- Front, top and upper rear edge of a housing that reaches out over a neighbouring robot.
- Datum: middle of the machine's base, on the bench; X right, Y rear, Z up.
- Main housing, at the left: the cover slips in under its 3 mm walls, whose inner faces lie at Y 48 and Z 222 and end at about X 330. M3 screws enter from outside at X 323: in front at Z 150, on top at Y 100.
- Floor trough, X 317 to 708: front lip at Y 50, up to Z 114; rear wall at Y 148. M3 threads in front at X 694, Z 107, and at the rear at X 360, 520 and 680, Z 211.
- A moving stage crosses the front plane between Z 128 and 142, up to X 638.
- Inside, a motor passes with its top at Z 217 and its front at Y 53.
- Wiped with disinfectant; 100 a year.

Three flat sides and two parallel bends make this a sheet part: 2 mm 5052, laser-cut, bent and powder coated. At 391 mm long it needs no tool of its own.

The front lies at Y 48 and the top at Z 222, directly under the housing's walls. The inside is then at Y 50 and Z 220, which clears the motor by 3 mm each way. A 17 mm flap at the rear overlaps the trough and takes three screws.

The stage needs a slot in the front, from Z 127 to 144 and up to X 640. It is open at the left, so the cover slides on from the right with the stage's parts already in place. This leaves a 29 mm strip below the slot, joined only at the right. Its left end is caught between the housing's wall and the trough's lip, so it can't spring out.

Two-millimetre sheet is too thin for a good M3 thread. The two holes under the housing's screws are 4.2 mm, for clinch nuts. The front nut stands 1.5 mm in, to Y 51.5, which leaves the passing motor 1.5 mm there. Its screw must be an M3 x 6, which ends about level with the nut; an M3 x 8 would reach the motor. The top nut, at Y 100, lies behind the motor's path.

The part in build123d (millimetres):

```python
"""Extension cover."""

from build123d import *

UP = (0, 0, 1)
LEFT = (-1, 0, 0)
RIGHT = (1, 0, 0)
FRONT = (0, -1, 0)
REAR = (0, 1, 0)
CLEAR = {2: 2.2, 2.5: 2.9, 3: 3.4, 4: 4.5, 5: 5.5}
SHEET, SHEET_BEND = 2, 2  # the sheet's thickness and inside bend radius
CLINCH_HOLE = 4.2
COVER_WALL = 3
HOUSING_FRONT = 45
HOUSING_TOP = 225
SLOT_RIGHT = 640
SLOT_BOTTOM = 127
SLOT_TOP = 144
EXT_LEFT, EXT_RIGHT, EXT_REAR, EXT_BOTTOM = 317, 708, 150, 98
EXT_FRONT, EXT_TOP = HOUSING_FRONT + COVER_WALL, HOUSING_TOP - COVER_WALL
EXT_JOINT_X = 323
EXT_JOINT_Z = 150
EXT_JOINT_Y = 100
EXT_SCREW = (694, 107)
EXT_REAR_X = (360, 520, 680)
EXT_REAR_Z = 211


def facing(point, out, along=None):
    """A place on a face whose normal is out."""
    return Location(Plane(origin=point, z_dir=out, x_dir=along or (REAR if out in (LEFT, RIGHT) else RIGHT)))


def plan(z):
    return Plane.XY.offset(z)


def side(x):
    return Plane.YZ.offset(x)


def outline(plane, *corners):
    """A sketch through corners; a third number rounds a corner."""
    with BuildSketch(plane) as sketch:
        with BuildLine():
            Polyline(*[c[:2] for c in corners], close=True)
        make_face()
        for c in corners:
            if len(c) > 2 and c[2] > 0:
                fillet(sketch.vertices().sort_by_distance((c[0], c[1], 0))[0], c[2])
    return sketch.sketch


def oblong(plane, u0, u1, v0, v1, r=0):
    return outline(plane, (u0, v0, r), (u1, v0, r), (u1, v1, r), (u0, v1, r))


def block(x0, x1, y0, y1, z0, z1, r=0, mode=Mode.ADD):
    extrude(oblong(plan(z0), x0, x1, y0, y1, r), z1 - z0, dir=UP, mode=mode)


def pocket(x0, x1, y0, y1, z0, z1, r=0):
    block(x0, x1, y0, y1, z0, z1, r, Mode.SUBTRACT)


def holes(points, out, d, depth, cbore=None, sink=0):
    """Holes into a face, with a counterbore (diameter, depth) or a 90 degree countersink (diameter)."""
    down = (Align.CENTER, Align.CENTER, Align.MAX)
    with Locations(*[facing(p, out) for p in points]):
        Cylinder(d / 2, depth, align=down, mode=Mode.SUBTRACT)
        if cbore:
            Cylinder(cbore[0] / 2, cbore[1], align=down, mode=Mode.SUBTRACT)
        if sink:
            Cone(d / 2, sink / 2, (sink - d) / 2, align=down, mode=Mode.SUBTRACT)


EXT_FLAP = 17

t, r = SHEET, SHEET_BEND
with BuildPart() as cover:
    extrude(outline(side(EXT_LEFT), (EXT_FRONT, EXT_BOTTOM), (EXT_FRONT, EXT_TOP, r + t), (EXT_REAR, EXT_TOP, r + t), (EXT_REAR, EXT_TOP - EXT_FLAP),
                    (EXT_REAR - t, EXT_TOP - EXT_FLAP), (EXT_REAR - t, EXT_TOP - t, r), (EXT_FRONT + t, EXT_TOP - t, r), (EXT_FRONT + t, EXT_BOTTOM)),
            EXT_RIGHT - EXT_LEFT, dir=RIGHT)
    pocket(EXT_LEFT, SLOT_RIGHT, EXT_FRONT, EXT_FRONT + t, SLOT_BOTTOM, SLOT_TOP)
    holes([(EXT_JOINT_X, EXT_FRONT, EXT_JOINT_Z)], FRONT, CLINCH_HOLE, t)
    holes([(EXT_JOINT_X, EXT_JOINT_Y, EXT_TOP)], UP, CLINCH_HOLE, t)
    holes([(EXT_SCREW[0], EXT_FRONT, EXT_SCREW[1])], FRONT, CLEAR[3], t)
    holes([(x, EXT_REAR, EXT_REAR_Z) for x in EXT_REAR_X], REAR, CLEAR[3], t)

result = cover.part
```
